- Closes the gear chamber of a servo, steadies its shafts and limits its swing. 4,000 a year, used in dust and splashes.
- Datum: x, y from the body's centre, z from the floor that the bottom screws' heads stand on, 0.4 below the case; mm.
- Case below: 40.5 × 20.5, joint at z 29.5, seat 38.8 × 18.8 and 1.5 deep, its mouth rebated to 39.5 × 19.5 and 0.7 deep for a 0.5 ring that seals against the lip, M2 screws at (±17.6, ±7.6).
- Output bearing: 10 diameter, x 10.15, z 33.7 to 36.2; up to 600 N sideways.
- Shaft above it: 5.99 diameter, with a 6 × 0.6 ring to seal it. The horn stays above z 37.4.
- Fixed pins, 1.5 diameter: x −1.05, top z 35.3, 460 N; x −9.8, top z 34.9.
- Gears: 17.45 diameter at x 10.15 up to z 31.5; 14.3 diameter at x −1.05 up to z 33.4; at x −9.8, 9.8 diameter up to z 31.5 and 4.66 up to z 33.4.
- A 2 mm pin circles the output at radius 6.25, tip at z 33.7. Stop it between 90° and 110° each side of +x, against 750 N.

Bearing, pins and stop all load this one piece, so it is milled from 6061-T6 and anodised. The features that locate the shafts are cut from the inside.

The bearing's bore is 10.02 mm, with 0.1 mm of end float. Above it a 7 mm gland squeezes the shaft ring by 16 %: a gap of 0.504 mm for a 0.6 mm cord.

The pins enter 1.52 mm sockets in 4 mm bosses. The centre pin bears on about 1.5 mm of length, so its seat sees 460 / (1.5 × 1.5) = 204 MPa. A shorter socket would push that toward the alloy's yield.

The stop is an arc-shaped pocket whose ends catch the pin at 105°. It is 3.3 mm wide, so its ends have the 1.65 mm radius that a cutter leaves.

A lip 1.4 mm high, with 0.05 mm of play all round, centres the cover. Each corner hole has a 3.2 mm seat for a small O-ring. Two further M2 holes are blind, and their screws hold nothing.

The part in CadQuery (millimetres):

```python
"""Top cover."""

import math
import cadquery as cq

CASE_L, CASE_W, CASE_H, CASE_R = 40.5, 20.5, 36, 2.2
BOTTOM_Z = 0.4
TOP_Z = BOTTOM_Z + CASE_H
UPPER_JOINT_Z = 29.5
COVER_CHAMFER = 0.7
LEAD_IN = 0.3
SCREW_X, SCREW_Y = 17.6, 7.6
CORNERS = [(i * SCREW_X, j * SCREW_Y) for i in (1, -1) for j in (1, -1)]
SIDE_SCREWS = [(3.1, 8), (3.1, -8)]  # they end blind in the top cover and hold nothing
RELIEF_R = 2
TOP_RELIEF_Z = 34.3
M2, M2_CORE, M2_CLEAR = 2, 1.6, 2.2
SIDE_THREAD, SIDE_DRILL = 3.6, 4.25
CUTTER_R = 1.65  # inside corners
LIP_L = 38.7
LIP_W = 18.7
LIP_R = 1.6
LIP_CHAMFER = 0.15
TOP_LIP_H = 1.4
SEAL_GAP = 0.4
SCREW_SEAL_SEAT_D = 3.2  # for an O-ring 2 x 0.5 under each corner screw
OUTPUT_X = 10.15
CENTRE_X = OUTPUT_X - 11.2
MOTOR_X = CENTRE_X - 8.75
PIN_D, END_PIN_TOP_Z = 1.5, 34.9
CENTRE_PIN_TOP_Z = 35.3  # the gears load it with 800 N at a stall, 460 N of that on the cover, so it reaches further in than the end pin: 205 MPa on its seat
GEAR_PINS = [(CENTRE_X, CENTRE_PIN_TOP_Z), (MOTOR_X, END_PIN_TOP_Z)]
PIN_LEAD_IN = 0.15
BEARING_D = 10
BEARING_W = 2.5
BEARING_PLAY = 0.02
UPPER_BEARING_Z = 33.7
STOP_PIN_D = 2
STOP_PIN_R = 6.25
STOP_ANGLE = 105  # to each side of neutral, between the travel's 90 and the potentiometer's 110
CHAMBER_W = 16.8
WHEEL_ROOM_R = 8.87
OVAL_X, OVAL_R = -18.6, 7.4
SIDE_BOSS_R, SHOULDER_Z = 1.5, 31.8
PIN_BOSS_D, PIN_BOSS_Z, PIN_PLAY, PIN_END_GAP = 4, 33.5, 0.02, 0.1
THIRD_ROOM_R, NECK_ROOM_R, CEILING_Z = 7.5, 5.4, 33.95
VAULT_L, VAULT_W, VAULT_Z = 21.7, 15.2, 34.9
SEAT_Z = UPPER_BEARING_Z + BEARING_W + 0.1  # end float
GLAND_D = 7
GLAND_Z = 36.95
GLAND_LEAD_IN = 0.15
COLLAR_D, COLLAR_H, SHAFT_HOLE_D = 14.2, 0.9, 6.2


def level(z):
    return cq.Workplane("XY", origin=(0, 0, z))


def plateau():
    """The cover's outer face, with a relief for each screw head."""
    height = TOP_Z - TOP_RELIEF_Z
    corner_reliefs = (
        level(TOP_RELIEF_Z)
        .rarray(2 * SCREW_X + 4 * RELIEF_R, 2 * SCREW_Y + 4 * RELIEF_R, 2, 2)
        .rect(6 * RELIEF_R, 6 * RELIEF_R)
        .extrude(height)
        .edges("|Z")
        .fillet(RELIEF_R)
    )
    side_reliefs = (
        level(TOP_RELIEF_Z)
        .pushPoints([(x, y + math.copysign(RELIEF_R, y)) for x, y in SIDE_SCREWS])
        .slot2D(4 * RELIEF_R, 2 * RELIEF_R, 90)
        .extrude(height)
    )
    return (
        level(TOP_RELIEF_Z)
        .rect(CASE_L, CASE_W)
        .extrude(height)
        .cut(corner_reliefs)
        .cut(side_reliefs)
        .edges(">Z")
        .chamfer(COVER_CHAMFER)
    )


def oval(height, to_x=OUTPUT_X):
    return (
        level(0)
        .center((OVAL_X + to_x) / 2, 0)
        .rect(to_x - OVAL_X, CHAMBER_W)
        .extrude(height)
        .edges("|Z and <X")
        .fillet(OVAL_R)
    )


def round_room(x, radius, height):
    return level(0).center(x, 0).circle(radius).extrude(height)


def polar(radius, angle):
    return radius * math.cos(math.radians(angle)), radius * math.sin(math.radians(angle))


def cover_pockets():
    """The top cover's pocket from the lip inward."""
    mouth = oval(UPPER_JOINT_Z).union(round_room(OUTPUT_X, WHEEL_ROOM_R, UPPER_JOINT_Z))

    wheel_room = oval(SHOULDER_Z).union(round_room(OUTPUT_X, WHEEL_ROOM_R, SHOULDER_Z))
    for x, y in SIDE_SCREWS:
        boss_plane = cq.Plane(origin=(x, y, 0), xDir=(0, y, 0), normal=(0, 0, 1))
        wheel_room = wheel_room.cut(cq.Workplane(boss_plane).circle(SIDE_BOSS_R).extrude(SHOULDER_Z))
    wheel_room = (
        wheel_room.edges("|Z")
        .filter(lambda e: abs(e.Center().x - SIDE_SCREWS[0][0]) < SIDE_BOSS_R)
        .fillet(CUTTER_R)
    )

    gear_room = (
        oval(PIN_BOSS_Z, SIDE_SCREWS[0][0] - SIDE_BOSS_R)
        .edges("|Z and >X")
        .fillet(2 * CUTTER_R)
    )

    pin_bosses = (
        level(PIN_BOSS_Z)
        .pushPoints([(MOTOR_X, 0), (CENTRE_X, 0)])
        .circle(PIN_BOSS_D / 2)
        .extrude(TOP_Z - PIN_BOSS_Z)
    )

    slot_angle = STOP_ANGLE - math.degrees((CUTTER_R - STOP_PIN_D / 2) / STOP_PIN_R)
    inner, outer = STOP_PIN_R - CUTTER_R, STOP_PIN_R + CUTTER_R
    stop_room = (  # the ends of the arc are the stops
        cq.Workplane("XY", origin=(OUTPUT_X, 0, 0))
        .moveTo(*polar(outer, -slot_angle))
        .threePointArc((outer, 0), polar(outer, slot_angle))
        .tangentArcPoint(polar(inner, slot_angle), relative=False)
        .threePointArc((inner, 0), polar(inner, -slot_angle))
        .tangentArcPoint(polar(outer, -slot_angle), relative=False)
        .close()
        .extrude(CEILING_Z)
        .union(round_room(OUTPUT_X, NECK_ROOM_R, CEILING_Z))
        .union(round_room(CENTRE_X, THIRD_ROOM_R, CEILING_Z))
        .cut(pin_bosses)
    )

    vault = (
        level(0)
        .center(MOTOR_X + (VAULT_L - VAULT_W) / 2, 0)
        .slot2D(VAULT_L, VAULT_W)
        .extrude(VAULT_Z)
        .cut(pin_bosses)
    )
    return [mouth, wheel_room, gear_room, stop_room, vault]


case = (
    level(UPPER_JOINT_Z)
    .rect(CASE_L, CASE_W)
    .extrude(TOP_RELIEF_Z - UPPER_JOINT_Z)
    .edges("|Z")
    .fillet(CASE_R)
)
lip = (
    level(UPPER_JOINT_Z - TOP_LIP_H)
    .rect(LIP_L, LIP_W)
    .extrude(TOP_LIP_H)
    .edges("|Z")
    .fillet(LIP_R)
    .faces("<Z")
    .edges()
    .chamfer(LIP_CHAMFER)
)
collar = cq.Solid.makeCone(COLLAR_D / 2, COLLAR_D / 2 - COLLAR_H, COLLAR_H, cq.Vector(OUTPUT_X, 0, TOP_Z))
cover = plateau().union(case).union(lip).union(cq.Workplane(obj=collar))
for pocket in cover_pockets():
    cover = cover.cut(pocket)

# Bearing seat, the shaft seal's gland and the pins' sockets
seat_r = (BEARING_D + BEARING_PLAY) / 2
output_bore = (
    cq.Workplane("XZ", origin=(OUTPUT_X, 0, 0))
    .polyline([
        (0, 0),
        (seat_r, 0),
        (seat_r, SEAT_Z),
        (GLAND_D / 2 + GLAND_LEAD_IN, SEAT_Z),
        (GLAND_D / 2, SEAT_Z + GLAND_LEAD_IN),
        (GLAND_D / 2, GLAND_Z),
        (SHAFT_HOLE_D / 2, GLAND_Z),
        (SHAFT_HOLE_D / 2, TOP_Z + COLLAR_H),
        (0, TOP_Z + COLLAR_H),
    ])
    .close()
    .revolve(360, (0, 0), (0, 1))
)
cover = cover.cut(output_bore)
socket_r = (PIN_D + PIN_PLAY) / 2
for x, top in GEAR_PINS:
    socket = (
        cq.Workplane("XZ", origin=(x, 0, 0))
        .polyline([
            (0, PIN_BOSS_Z),
            (socket_r + PIN_LEAD_IN, PIN_BOSS_Z),
            (socket_r, PIN_BOSS_Z + PIN_LEAD_IN),
            (socket_r, top + PIN_END_GAP),
            (0, top + PIN_END_GAP),
        ])
        .close()
        .revolve(360, (0, 0), (0, 1))
    )
    cover = cover.cut(socket)
bearing_lead_in = cq.Solid.makeCone(BEARING_D / 2 + LEAD_IN, BEARING_D / 2, LEAD_IN, cq.Vector(OUTPUT_X, 0, CEILING_Z))
cover = cover.cut(cq.Workplane(obj=bearing_lead_in))

screws = level(TOP_RELIEF_Z)
cover = (
    cover
    .cut(screws.pushPoints(CORNERS).circle(M2_CLEAR / 2).extrude(-TOP_RELIEF_Z))
    .cut(screws.pushPoints(CORNERS).circle(SCREW_SEAL_SEAT_D / 2).extrude(-SEAL_GAP))
    .cut(screws.pushPoints(SIDE_SCREWS).circle(M2 / 2).extrude(-SIDE_THREAD))
    .cut(screws.pushPoints(SIDE_SCREWS).circle(M2_CORE / 2).extrude(-SIDE_DRILL))
)

result = cover
```
